A rail cart has four wheels, each carried by its own pair of bearings. This part links the two wheels of one axle so that they turn together and the cart runs straight.

- At each end it is joined to a solid steel shaft end with a 50 mm collar. The collars' facing shoulders are 2365 mm apart. A spigot on each shaft end, 40 mm long, can be turned to suit.
- Torque: 340 Nm at most, if one wheel takes the whole drive; normally half of that. Wheel loads do not reach this part.
- Speed: 30 rpm, with frequent starts.
- The wheels have a 62.5 mm radius and should stay within about 1 mm of each other at the rim in normal drive.
- Beneath it, the cart crosses a cable trough whose top is 56 mm below the axle's centre.
- 60 a year are needed.

Only torque passes through, and a tube carries torque with the least steel. I choose 50.8 mm S355 tube with a 4.8 mm wall, sawn to 2365 mm. Its outside matches the 50 mm collars, so a plain weld closes each joint, and its 41.3 mm bore centres the spigots.

At 340 Nm the shear stress is 340,000 × 25.4 / 369,000 = 23 MPa. Stiffness matters more. At the normal 170 Nm the tube twists 0.8°, which is 0.85 mm at the wheel's rim, inside the millimetre allowed.

A solid bar of the same diameter would weigh 38 kg instead of 13 kg and be only about 1.8 times as stiff. The tube clears the trough by 31 mm. It has no holes or machined seats: every fit lies on the shaft ends, which are short enough to turn easily.

The model, in CadQuery:

```python
"""Axle."""

import cadquery as cq

IN = 25.4
HEAVY = 15.88
LIGHT_WALL = 3 * IN / 16
UCFL208_HEIGHT = 51
FLOOR_RAIL_W = 3 * IN
RAIL_Y = 1320
WHEEL_Y = RAIL_Y - FLOOR_RAIL_W / 2 - 1.5
FLANGE_W = 15
TREAD_W = 65
WHEEL_HUB_W = 25
WHEEL_LENGTH = FLANGE_W + TREAD_W + WHEEL_HUB_W
WHEEL_MID, FORK = WHEEL_Y - FLANGE_W + WHEEL_LENGTH / 2, WHEEL_LENGTH + 6 + 2 * HEAVY  # each wheel runs between its leg's two sides, with a bearing on each
AXLE_SEAT = FORK + 2 * UCFL208_HEIGHT + 2
AXLE_TUBE_D = 2 * IN
STUB_END = WHEEL_MID + AXLE_SEAT / 2  # its outer end along y
STUB_STEPS = [(40, AXLE_SEAT), (50, 12)]  # (diameter, length) inward


def sawn(d, wall, axis, length):
    """A plain length of stock, centred."""
    across = {"X": "YZ", "Y": "ZX", "Z": "XY"}[axis]
    return (
        cq.Workplane(across)
        .circle(d / 2)
        .circle(d / 2 - wall)
        .extrude(length / 2, both=True)
    )


stub_length = sum(length for _, length in STUB_STEPS)

result = sawn(AXLE_TUBE_D, LIGHT_WALL, "Y", 2 * (STUB_END - stub_length))
```
